- The cylindrical wall of an upright compressed air tank: 10.3 bar working, 15.5 bar on water test.
- Outside diameter 1,066.8 mm, length 2,286 mm. A domed head is butt welded to each end and pulls with 890 kN.
- Datum: lower edge; bearings anticlockwise from above, front at -90°.
- Oval manway ring, 444.5 mm wide x 342.9 mm high outside: front, 325.8 mm up.
- Couplings, outside diameter at height and bearing: 108 at 535.8, 0°; 108 at 2,015.8, 90°; 64 at 2,015.8, 125°; 35 at 740.8 and 1,625.8, -90°; 28 at 1,065.8, 90°.
- Ring and couplings are tacked resting in their openings, then welded all round.
- Wet air inside: keep 1.5 mm for rust. Seams aren't X-rayed (joint efficiency 0.7 in the long seam); design stress 138 MPa.
- 500 a year.

Pressure and rust settle the wall. It needs 1.03 × 525.5 / (138 × 0.7 − 0.6) = 5.6 mm, so 7.94 mm plate leaves 2.3 mm. The next plate down, 6.35 mm, would leave 0.7 mm. I use P355 vessel steel.

One plate makes the whole cylinder, with a single long seam. All openings are plasma cut while it is flat, which is quicker than cutting a curved wall. The manway's edge, cut square, fans out at the sides as the plate is rolled and becomes a weld groove there; at top and bottom it stays square.

Each opening is 0.8 mm larger all round than its fitting and sits 0.8 mm high, so the fitting rests on the lower edge at its right height.

The long seam is at -135°, about 185 mm round the wall from the manway's opening and clear of every coupling. It is a butt weld made right through from both sides, with a cap 0.8 mm high.

CAD program (CadQuery, mm):

```python
"""Shell. Its lower edge is at z = 0; the fittings' heights below are from the floor, SEAM_Z lower."""

from math import asin, atan2, cos, degrees, hypot, radians, sin, tan
import cadquery as cq

IN = 25.4
TANK_R, SHELL_L, SEAM_Z = 21 * IN, 90 * IN, 23 * IN
WALL = 7.94  # 5/16 in plate
LONG_SEAM, CAP_W, CAP_H = -135, 14, 0.8  # ASME VIII UW-12 type 1: a square butt, fused right through by a submerged arc pass from each side, and its cap
WELD_GAP = 0.8  # each opening is so much larger a side; ring and couplings are tacked resting on its lower edge, and welded all round, inside and out
MAIN = (88.9, IN / 8, 108, 54, 20)  # 3 NPT
RELIEF = (48.26, IN / 11.5, 64, 39.5, 20)  # 1 1/2 NPT
SMALL = (26.67, IN / 14, 35, IN, IN - WALL)  # 3/4 NPT, flush inside
GAUGE = (21.34, IN / 14, 28, 24, 12)  # 1/2 NPT
INLET, CONTROL, SPARE = (0, 1120), (-90, 1325), (-90, 2210)  # bearing, height
OUTLET = (90, 2600)
SAFETY = (125, 2600)
DIAL = (90, 1650)
MANWAY_Z, OVAL_A, OVAL_B = 910, 8 * IN, 6 * IN
RING_T = 0.75 * IN
RING_DEPTH = 98.4  # 4 in bar, faced by 1.6 on both edges


def two_arcs(a, b):
    """Large radius, small radius and the large arc's half angle of the oval that stands for an ellipse."""
    c = hypot(a, b)
    return c * (c + a - b) / (2 * b), c * (c - a + b) / (2 * a), degrees(atan2(b, a))


BORE_R = TANK_R - WALL
OPENING_Z = WELD_GAP - SEAM_Z  # from a fitting's height to its opening's in the shell
OVAL_R, OVAL_END_R, OVAL_ANGLE = two_arcs(OVAL_A, OVAL_B)
SHELL_PORTS = [(MAIN, INLET), (MAIN, OUTLET), (RELIEF, SAFETY), (SMALL, CONTROL), (SMALL, SPARE), (GAUGE, DIAL)]


def on_wall(bearing, z, r=TANK_R):
    """A place on the wall: its z points outward, its y upward."""
    c, s = cos(radians(bearing)), sin(radians(bearing))
    return cq.Plane(origin=(r * c, r * s, z), xDir=(-s, c, 0), normal=(c, s, 0))


def oval(grow):
    """Points round the manway's opening, grown all round: six to an arc."""
    points = []
    for side, turn in ((1, 0), (-1, 180)):
        for x, y, r, start, sweep in (
            (side * (OVAL_A - OVAL_END_R), 0, OVAL_END_R + grow, turn + OVAL_ANGLE - 90, 180 - 2 * OVAL_ANGLE),
            (0, side * (OVAL_B - OVAL_R), OVAL_R + grow, turn + 90 - OVAL_ANGLE, 2 * OVAL_ANGLE),
        ):
            for k in range(6):
                angle = radians(start + sweep * k / 6)
                points.append((x + r * cos(angle), y + r * sin(angle)))
    return points


def manway_opening():
    """Points round the ring's opening in the shell's bore: the angle from its middle in radians, and the height."""
    return [(asin(x / BORE_R), y) for x, y in oval(RING_T + WELD_GAP)]


profile = (
    cq.Sketch()
    .circle(TANK_R)
    .push([cq.Location((TANK_R * cos(radians(LONG_SEAM)), TANK_R * sin(radians(LONG_SEAM)), 0), (0, 0, 1), LONG_SEAM)])
    .ellipse(CAP_H, CAP_W / 2)
    .reset()
    .circle(BORE_R, mode="s")
    .clean()
)
shell = cq.Workplane("XY").placeSketch(profile).extrude(SHELL_L)

sections = []
for r in (TANK_R - RING_DEPTH, TANK_R + WALL):  # cut square in the flat, the opening fans out at its sides to a weld groove as it is rolled
    sections.append(
        cq.Workplane(on_wall(-90, MANWAY_Z + OPENING_Z, r=r))
        .spline([(r * tan(angle), z) for angle, z in manway_opening()], periodic=True, makeWire=True)
        .val()
    )
shell = shell.cut(cq.Workplane(obj=cq.Solid.makeLoft(sections)))

for port, (bearing, z) in SHELL_PORTS:
    shell = shell.cut(
        cq.Workplane(on_wall(bearing, z + OPENING_Z)).circle(port[2] / 2 + WELD_GAP).extrude(-2 * WALL)
    )

result = shell
```
